The lower front panel of a cleaning robot closes a groove in its moulded water tank and holds two sensors. Heights count from the ground, widths from the centreline. The groove is 172 mm wide and runs from the tank's rim at 575.5 mm down to 352, its floor about 50 mm behind the curved tank face. Three M5 inserts sit in that floor: 54 mm to each side at 550, and central at 385. A depth camera behind the panel looks out at 465, its lenses spread over 69 mm. Two 19.8 mm round ultrasonic sensors must face forward, 50 mm to each side at 395. A bumper's recess begins below 320. The tank's shrinkage scatters by up to 1.5 percent. Splashes and knocks are usual; 200 a year.

Deep screw bosses, sensor sleeves and a curved face in one piece point to injection moulding. At 200 a year an aluminium tool will do, with ABS for its toughness.

The panel is 192 mm wide and laps 10 mm onto the tank at each side of the groove and at its foot. It is 2.5 mm thick and follows the tank's curve, standing 3.3 mm proud. The foot ends at 342 mm, clear of the bumper.

Hollow bosses reach back to the groove's floor, so the screws pull on solid ground and not on the thin face. Their 13 mm bore lets a 9.5 mm screw head down to a 2.5 mm floor. There the holes are slots, 3 mm longer than wide, which point to the middle of the pattern and take up the tank's scatter.

An 84 by 22 mm window clears the camera's lenses. Sleeves of 20.2 mm bore, which narrows to 20 mm in the last 3 mm at the back, take the ultrasonic sensors, which are glued in. Bosses and sleeves have 1 degree of draft; those last 3 mm of bore, the slots and the window are straight.

CAD program (CadQuery, mm):

```python
"""Lower fascia. Its origin is on the groove's floor, 458.75 above the ground; y runs up that floor, and z points forward out of it."""

import math
import cadquery as cq

BODY_ROWS = (
    (240, 346, -422, 351, -80, 2.4, 2.45),
    (420, 341, -419, 347, -80, 2.4, 2.45),
    (578, 333, -416, 341, -80, 2.4, 2.45),
    (680, 323, -413, 331, -80, 2.45, 2.45),
    (760, 309, -410, 319, -80, 2.5, 2.4))
CREASE_STEP = 11  # the flanks stand proud of the front
SEAM_Z = 578
SEAM_GAP = 5
RIM_Z = SEAM_Z - SEAM_GAP / 2
TANK_DRAFT = 1
CORE_LEAD = 20  # a groove's core begins this far beyond the seam
LOW_FRONT = (0, 278, 0, 172, 352)
COVER_DRAFT = 1
SHRINK_SLOT = 3  # screw slots on a tank point to the middle of their pattern, and are this much longer than wide
FASCIA_LAP, FASCIA_OUT, FASCIA_FLOOR, FASCIA_BOSS, FASCIA_BLEND = 10, (0.8, 3.3), 2.5, (13, 17), 1.2
FASCIA_RISE, SHUT_OFF = 55, 3  # a fascia's edge lies so far before its groove's floor; where a mould's halves shut on each other, they lean by this angle
GATE_STUB = (2.5, 0.8)  # stays on a moulding's edge where its runner is clipped off: width and length
CAMERA_Z = 465

low, high = LOW_FRONT[4] - FASCIA_LAP, RIM_Z
middle_z = (low + high) / 2
lean = math.tan(math.radians(TANK_DRAFT))
# The drafted floor of the groove
FLOOR = cq.Plane(origin=(0, LOW_FRONT[1] + (RIM_Z + CORE_LEAD - middle_z) * lean, middle_z),
                 xDir=(-1, 0, 0), normal=(0, 1, lean))


def row_at(rows, z):
    """The row at any height, on curves that pass through the given rows and never overshoot them."""
    def rate(i, c):
        i = min(max(i, 0), len(rows) - 2)
        return (rows[i + 1][c] - rows[i][c]) / (rows[i + 1][0] - rows[i][0])

    def slope(i, c):
        p, q = rate(i - 1, c), rate(i, c)
        return 2 * p * q / (p + q) if p * q > 0 else 0

    k = min(max(sum(r[0] <= z for r in rows) - 1, 0), len(rows) - 2)
    h = rows[k + 1][0] - rows[k][0]
    t = (z - rows[k][0]) / h
    return [(1 - t) ** 2 * ((1 + 2 * t) * rows[k][c] + t * h * slope(k, c))
            + t * t * ((3 - 2 * t) * rows[k + 1][c] + (t - 1) * h * slope(k + 1, c)) for c in range(1, 7)]


def surface(angle, z):
    """A point of the body's front; the angle runs from straight ahead toward the right."""
    half, _, front, widest, _, n = row_at(BODY_ROWS, z)
    s, c = math.sin(math.radians(angle)), math.cos(math.radians(angle))
    r = (abs(s / half) ** n + abs(c / (front - widest)) ** n) ** (-1 / n) - CREASE_STEP
    return cq.Vector(r * s, widest + r * c, z)


def normal(angle, z):
    rise = surface(angle, z + 0.2) - surface(angle, z - 0.2)
    return rise.cross(surface(angle + 0.2, z) - surface(angle - 0.2, z)).normalized()


def spot(angle, z, out=0):
    return surface(angle, z) + normal(angle, z) * out


def reach(u, v):
    """How far the body's skin lies before a point of the groove's floor."""
    near, far = 0, 150
    for _ in range(14):
        half_way = (near + far) / 2
        p = FLOOR.toWorldCoords((u, v, half_way))
        middle = cq.Vector(0, row_at(BODY_ROWS, p.z)[3], p.z)
        edge = surface(math.degrees(math.atan2(p.x, p.y - middle.y)), p.z)
        if (p - middle).Length < (edge - middle).Length:
            near = half_way
        else:
            far = half_way
    return round(near, 1)


def up_floor(z):
    """The place along the leaning floor of a height above the ground."""
    return (z - middle_z) / math.cos(math.radians(TANK_DRAFT))


def sector(out):
    """The slice of the body that the fascia lies on, standing out by so much, as seen from the groove's floor."""
    sections = []
    for k in range(7):
        z = low - 20 + (high - low + 40) * k / 6
        skin = [spot(3 * i, z, out) for i in range(-7, 8)]
        points = [FLOOR.toLocalCoords(cq.Vector(p.x, p.y, z)) for p in skin]
        rear = FLOOR.toLocalCoords(cq.Vector(0, -200, z))
        sections.append(cq.Wire.assembleEdges([
            cq.Edge.makeSpline(points, parameters=list(range(len(points)))),
            cq.Edge.makeLine(points[-1], rear),
            cq.Edge.makeLine(rear, points[0])]))
    return cq.Workplane(obj=cq.Solid.makeLoft(sections))


def drafted_peg(d, start, end, seat):
    x, y, z = seat
    return cq.Solid.makeCone(d / 2, d / 2 + (end - start) * math.tan(math.radians(COVER_DRAFT)), end - start,
                             cq.Vector(x, y, z + start), cq.Vector(0, 0, 1))


def fascia_back(screws, sensors):
    """The room behind the fascia, between its screw bosses and sensor sleeves."""
    room = sector(FASCIA_OUT[0])
    for seat in screws:
        room = room.cut(drafted_peg(FASCIA_BOSS[1], 0, 130, seat))
    for seat in sensors:
        room = room.cut(drafted_peg(23.5, -10, 20, seat))
    back = max(room.faces().vals(), key=lambda face: len(face.innerWires()))
    roots = [edge for root in back.innerWires() for edge in root.Edges()]
    return room.newObject(roots).fillet(FASCIA_BLEND)


def fascia_outline(grow=0):
    """A drafted prism on the groove's floor; the two corners away from the seam are rounded."""
    grow += FASCIA_RISE * math.tan(math.radians(SHUT_OFF))
    view = (
        cq.Sketch()
        .rect(LOW_FRONT[3] + 2 * (FASCIA_LAP + grow), high - low + 2 * grow)
        .vertices("<Y")
        .fillet(18 + grow)
    )
    return cq.Workplane("XY", origin=(0, 0, -1)).placeSketch(view).extrude(130, taper=SHUT_OFF)


screws = [(u, up_floor(z), 0) for u, z in ((-54, 550), (54, 550), (0, 385))]
sensors = [(u, up_floor(z), reach(u, up_floor(z)) + FASCIA_OUT[1]) for u, z in ((-50, 395), (50, 395))]

# The runner's strip, from the middle of the fascia out over the seam
runner = cq.Workplane("XY").box(GATE_STUB[0], 150, 100, centered=(True, False, False))

panel = (
    fascia_outline()
    .union(fascia_outline(GATE_STUB[1]).intersect(runner))
    .intersect(sector(FASCIA_OUT[1]))
    .cut(fascia_back(screws, sensors))
)

# Slots that take the scatter of a tank's shrinkage
middle_x = sum(x for x, _, _ in screws) / len(screws)
middle_y = sum(y for _, y, _ in screws) / len(screws)
for x, y, z in screws:
    slot = (
        cq.Workplane("XY", origin=(x, y, -1))
        .slot2D(SHRINK_SLOT + 5.5, 5.5, math.degrees(math.atan2(y - middle_y, x - middle_x)))
        .extrude(6)
    )
    panel = panel.cut(drafted_peg(FASCIA_BOSS[0], FASCIA_FLOOR, 130, (x, y, z))).cut(slot)

for x, y, z in sensors:
    bore = cq.Workplane("XY", origin=(x, y, z - 11)).circle(20 / 2).extrude(11)
    panel = panel.cut(drafted_peg(20.2, -7, 20, (x, y, z))).cut(bore)

camera = (
    cq.Workplane("XY")
    .box(84, 22, 100, centered=(True, True, False))
    .edges("|Z")
    .fillet(10)
    .translate((0, up_floor(CAMERA_Z), 30))
)

result = panel.cut(camera)
```
